Subject: the fixed electrode's holder on a C-type spot welding gun, 400 a year.

It reaches from the gun's copper arm round a right angle to the electrode cap. The arm clamps it in a round seat, 28 mm across and 37 mm deep. The seat's mouth lies 85 mm from the cap's axis, and the seat's axis crosses the cap's at a right angle, 54 mm behind the cap's mounting face. The cap is 16 mm across and has a 1:10 taper, 12 mm at its mouth and 10 mm deep.

The weld pushes on the cap with 4.5 kN along its axis, while 10 kA flows for 6% of the time. Water at 4 bar must get to the cap through a 5 mm tube and return round it. Near the cap, slimness helps to get between panel flanges.

It must conduct like copper and bend like a beam. At the mouth of the seat the moment is 4,500 x 85 = 382 N m. A 28 mm tube with an 8 mm bore has a section modulus of 2,141 mm3, so it sees 179 MPa. Soft copper would yield. CuCr1Zr, bent soft and then aged, yields near 280 MPa and holds with a factor of 1.5.

The tube is bent while it is soft, at a radius of 42 mm, 1.5 diameters, and aged afterwards. A 12 mm straight follows the bend for the cap's taper; with the radius that makes the 54 mm.

From 8 mm outside the seat, the outside is milled down steadily to 16 mm at the cap. The moment falls along the way too: where the bend starts, at 24 mm diameter, the stress is about 136 MPa.

The 8 mm bore runs right through, and leaves a 1.5 mm gap round the water tube for the return.

CAD program (CadQuery, mm):

```python
"""Bent shank, in the gun's coordinates: the cap's axis runs along x at z = -77, with its mounting face at x = -962; the seat's mouth is at z = 8, and the arm lies above it."""

import math
import cadquery as cq

TAPER, RUN_OUT = 1 / 10, 3.5  # electrode fits, ISO 1089

ROD_Z = -77
CAP_L = 20
TIP_X = -942
CAP_D = 16
CAP_SEAT = (12, 10)  # diameter at the mouth, depth
BENT_SHANK = (28, 10, 42, 12, 80)  # tube, wall, bend radius, straights at the cap and from the bend to the seat's floor: 180 MPa at 4.5 kN
SHANK_SLIM = 0  # from this height on it tapers to the cap
SHANK_END = ROD_Z + BENT_SHANK[2] + BENT_SHANK[4]
LEG_X = TIP_X - CAP_L - BENT_SHANK[3] - BENT_SHANK[2]


def shank_section(s):
    """Section of the bent shank's taper, s along it from the bend's start."""
    d, _, radius, short, _ = BENT_SHANK
    lead, arc = SHANK_SLIM - ROD_Z - radius, radius * math.pi / 2
    bent = min(max(s, 0), arc)
    down, on = math.cos(bent / radius), math.sin(bent / radius)
    heading = cq.Vector(on, 0, -down)
    centre = cq.Vector(LEG_X + radius * (1 - down), 0, ROD_Z + radius * (1 - on)) + heading * (s - bent)
    r = (d + (CAP_D - d) * (s + lead) / (lead + arc + short)) / 2
    return cq.Workplane(cq.Plane(centre, (0, 1, 0), heading)).circle(r).val()


def shank_stretches():
    """Stations along the taper: its straight, its bend, and the straight at the cap."""
    radius, short = BENT_SHANK[2:4]
    arc = radius * math.pi / 2
    return [ROD_Z + radius - SHANK_SLIM, 0], [arc * k / 6 for k in range(7)], [arc, arc + short]


def bent_bar(d):
    radius = BENT_SHANK[2]
    path = (
        cq.Workplane("XZ")
        .moveTo(LEG_X, SHANK_END)
        .lineTo(LEG_X, ROD_Z + radius)
        .tangentArcPoint((LEG_X + radius, ROD_Z), relative=False)
        .lineTo(TIP_X - CAP_L, ROD_Z)
    )
    return cq.Workplane("XY", origin=(LEG_X, 0, SHANK_END)).circle(d / 2).sweep(path)


def cap_socket():
    """A 1:10 socket, with a drilled run-out."""
    d, depth = CAP_SEAT
    r = (d - TAPER * depth) / 2
    drilled = depth + RUN_OUT
    return (
        cq.Workplane("XZ", origin=(TIP_X - CAP_L, 0, ROD_Z))
        .polyline([(0, 0), (0, d / 2), (-depth, r), (-drilled, r), (-drilled - r * math.tan(math.radians(20)), 0)])
        .close()
        .revolve(360, (0, 0, 0), (1, 0, 0))
    )


d, wall, *_ = BENT_SHANK
shank = cq.Workplane("XY", origin=(LEG_X, 0, SHANK_SLIM)).circle(d / 2).extrude(SHANK_END - SHANK_SLIM)
for stretch in shank_stretches():
    shank = shank.union(cq.Workplane(obj=cq.Solid.makeLoft([shank_section(s) for s in stretch])))

result = shank.cut(bent_bar(d - 2 * wall)).cut(cap_socket())
```
